Job: join the top of a robot's thigh frame to the two plates that reach up to the hip on either side. Heights are from the knee axis, x is across the robot from its middle, y fore and aft.

Below is the frame's flat top at 253 mm, from x = −34 to 66 and 84 mm deep. It has M8 threads at x = −20 and 52, y = ±30, and 6 mm dowels at the same x on y = 0.

The plates' inner faces stand at x = ±86. Each has four 6.6 mm holes at 263 mm height, y = ±14 and ±35. The plate at +x takes the hip's drive and also has two 6 mm dowel holes at 260 mm, y = ±24.5.

The hip's round cover comes down to 295 mm. The hip drive puts up to 484 N m, about the x axis, into the +x plate, and some 60 kg rests on the pair. 150 a year.

This is a short beam between three flat faces, so a block of 6061-T6, milled from both sides, does it: 172 mm long to fill the space between the plates, 84 deep like the frame's top, and 20 thick. The ends are then tapped and reamed in a jig. At 20 mm there is room for the M6 threads in the end faces, 18 mm deep, with 7 mm of metal above and below.

The torque comes in at one end only, and I don't leave it to friction. Two 6 mm dowels, 49 mm apart, see 484 / 0.049 = 9.9 kN each. Over 12 mm of depth that presses the aluminium with 137 MPa, about half its yield.

The four M8 heads are sunk 8.2 mm from the top. Between them a window of 48 × 56 mm takes out weight. It keeps 8 mm from the counterbores.

CAD program (OpenSCAD, mm):

```openscad
// Fork bridge. Joins the thigh frame to the fork's plates.

$fn = 96;

SINK = 0.2;  // a sunk head lies this far under the face
DOWEL_TIGHT = -0.02;
DOWEL_FREE = 0.02;
FRAME_DOWEL = 6;
PLATE_X = 86;
PLATE_R = 42;
BRIDGE_T0 = 253;
BRIDGE_T1 = 273;
BRIDGE_BOLT = 8;
BRIDGE_BOLT_HOLE = 9;
BRIDGE_BOLT_HEAD = 14;
FORK_BOLT = 6;
BRIDGE_BOLTS = [for (x = [-20, 52], y = [-30, 30]) [x, y]];
FORK_BOLTS = [-35, -14, 14, 35];
BRIDGE_DOWELS = [[-20, 0], [52, 0]];
FORK_DOWELS = [for (y = [-24.5, 24.5]) [y, 260]];  // the fork's take the hip's torque into the bridge
FORK_BOLT_Z = (BRIDGE_T0 + BRIDGE_T1) / 2;
eps = 0.01;

// A cylinder from z0 to z1.
module rod(d, z0, z1) {
    translate([0, 0, z0])
        cylinder(d = d, h = z1 - z0);
}

module block(x0, x1, y0, y1, z0, z1) {
    translate([x0, y0, z0])
        cube([x1 - x0, y1 - y0, z1 - z0]);
}

module oblong(x0, x1, y0, y1, radius) {
    translate([x0, y0])
        offset(r = radius)
            translate([radius, radius])
                square([x1 - x0 - 2 * radius, y1 - y0 - 2 * radius]);
}

// Places children on an end face, with z looking out of the piece.
module side_seat(side, x, y, z) {
    translate([side * x, y, z])
        rotate([0, side * 90, 0])
            children();
}

difference() {
    block(-PLATE_X, PLATE_X, -PLATE_R, PLATE_R, BRIDGE_T0, BRIDGE_T1);

    translate([0, 0, BRIDGE_T0 - eps])
        linear_extrude(height = BRIDGE_T1 - BRIDGE_T0 + 2 * eps)
            oblong(-8, 40, -28, 28, 10);

    // Clearance holes, counterbored from the top
    for (p = BRIDGE_BOLTS)
        translate(p) {
            rod(BRIDGE_BOLT_HOLE, BRIDGE_T0 - eps, BRIDGE_T1 + eps);
            rod(BRIDGE_BOLT_HEAD, BRIDGE_T1 - BRIDGE_BOLT - SINK, BRIDGE_T1 + eps);
        }

    for (p = BRIDGE_DOWELS)
        translate(p)
            rod(FRAME_DOWEL + DOWEL_FREE, BRIDGE_T0 - eps, BRIDGE_T1 + eps);

    // Threads into the end faces
    for (s = [-1, 1], y = FORK_BOLTS)
        side_seat(s, PLATE_X, y, FORK_BOLT_Z)
            rod(FORK_BOLT, -18, eps);

    for (p = FORK_DOWELS)
        side_seat(1, PLATE_X, p[0], p[1])
            rod(FRAME_DOWEL + DOWEL_TIGHT, -16, eps);
}
```
